- The spoked middle of a driving wheel on a 1:160 locomotive. It joins the tyre to the axle and the coupling rod, and insulates the tyre, which is live.
- Datum: the tyre's back face z = 0, outward positive; mm.
- Tyre: 6.8 bore, outer face at z 2.2. A rib in the bore, 0.2 high, from z 0.6 to 1.05, has two 0.8 notches.
- Axle: knurled seat of 1.2 diameter, ending at a shoulder at z -0.6. The frame's side is at z -0.75 and rubs on the wheel in curves.
- Crankpin: a shouldered M1 screw, 1.7 long, 1.7 from the axis. Repairers take it out.
- Coupling rod: inner face at z 2.55, and the back of its embossed flute at z 2.45; it must never touch the tyre.
- Torque: about 0.4 N mm before the wheel slips.
- Indoors. 60,000 a year.

Insulation rules out metal, and the axle is pressed in, which a brittle plastic might not survive. Nylon is tough enough. It is moulded straight into the tyre, where it flows round the rib and into the notches, so no joint has to be made afterwards.

The 1.16 mm bore grips the knurled seat. The hub reaches back to z -0.6, so it stops on the axle's shoulder and sets the wheel's position without measuring. It is also the face that meets the frame, so the gate sits in a recess 0.1 mm deep, where its scar can't rub.

Open spokes 0.3 mm wide would be weak. The 16 spokes are ribs on a closed web 1.1 mm thick.

The crank's boss stands at z 2.5, which is 0.3 mm beyond the tyre, and holds the rod clear of it. The M1 hole is drilled and tapped through boss and web, for a screw that comes out again.

The part in CadQuery (millimetres):

```python
"""Wheel centre of a driving wheel, with the hole for an M1 crankpin."""

import cadquery as cq

DRIVER_D = 8
BACK, WHEEL_W, TYRE_T = 7.5 / 2, 2.2, 0.6
HUB_BACK = 0.6
WEB_BACK = 0.35
SPOKES = 16
WHEEL_SEAT = 1.2
BOSS_Y = BACK + WHEEL_W + 0.3  # the crank's boss keeps the rods off the live tyre
RIB_H, RIB_Z, RIB_KEY = 0.2, (0.6, 1.05), 0.8  # rib in a tyre's bore, which the centre is moulded round, and its keyways
GATE_RECESS = 0.1
KNURL = 0.04
HUB_D = 2.8
CRANK_R = 1.7
CRANKPIN_THREAD = 1


def gate_recess(z):
    """In the end of a hub at z, so that the gate's scar lies below the thrust face."""
    return cq.Workplane("XY", origin=(-HUB_D / 4, 0, z)).rect(HUB_D / 2, 0.7).extrude(GATE_RECESS)


def tyre_rib(bore):
    """The rib in the tyre's bore, with its keyways."""
    height = RIB_Z[1] - RIB_Z[0]
    plane = cq.Workplane("XY", origin=(0, 0, RIB_Z[0]))
    keyways = plane.rect(2 * (bore - 0.05), RIB_KEY).extrude(height)
    return plane.circle(bore).circle(bore - RIB_H).extrude(height).cut(keyways)


r, web, face, boss = DRIVER_D / 2 - TYRE_T, 1.45, WHEEL_W - 0.1, BOSS_Y - BACK

centre = (
    cq.Workplane("XZ")
    .polyline([(0, -HUB_BACK), (1.2, -HUB_BACK), (1.25, WEB_BACK), (r, WEB_BACK), (r, face), (r - 0.3, face), (r - 0.35, web), (1.3, web), (1.25, WHEEL_W), (0, WHEEL_W)])
    .close()
    .revolve(360, (0, 0, 0), (0, 1, 0))
)

# spokes, from inside the hub to inside the rim
spokes = (
    cq.Workplane("XY", origin=(0, 0, web))
    .polarArray((r + 0.85) / 2, 0, 360, SPOKES)
    .rect(r - 1.15, 0.3)
    .extrude(face - web - 0.1)
)
crank_boss = cq.Workplane("XY", origin=(CRANK_R, 0, web)).circle(2.1 / 2).extrude(boss - web)
centre = centre.union(spokes).union(crank_boss)

crankpin_hole = cq.Workplane("XY", origin=(CRANK_R, 0, 0)).circle(CRANKPIN_THREAD / 2).extrude(boss)
axle_hole = (
    cq.Workplane("XY", origin=(0, 0, -HUB_BACK))
    .circle((WHEEL_SEAT - KNURL) / 2)
    .extrude(HUB_BACK + WHEEL_W + 0.1)
)
centre = (
    centre.cut(crankpin_hole)
    .cut(axle_hole)
    .cut(gate_recess(-HUB_BACK))
    .cut(tyre_rib(r))
)

result = centre
```
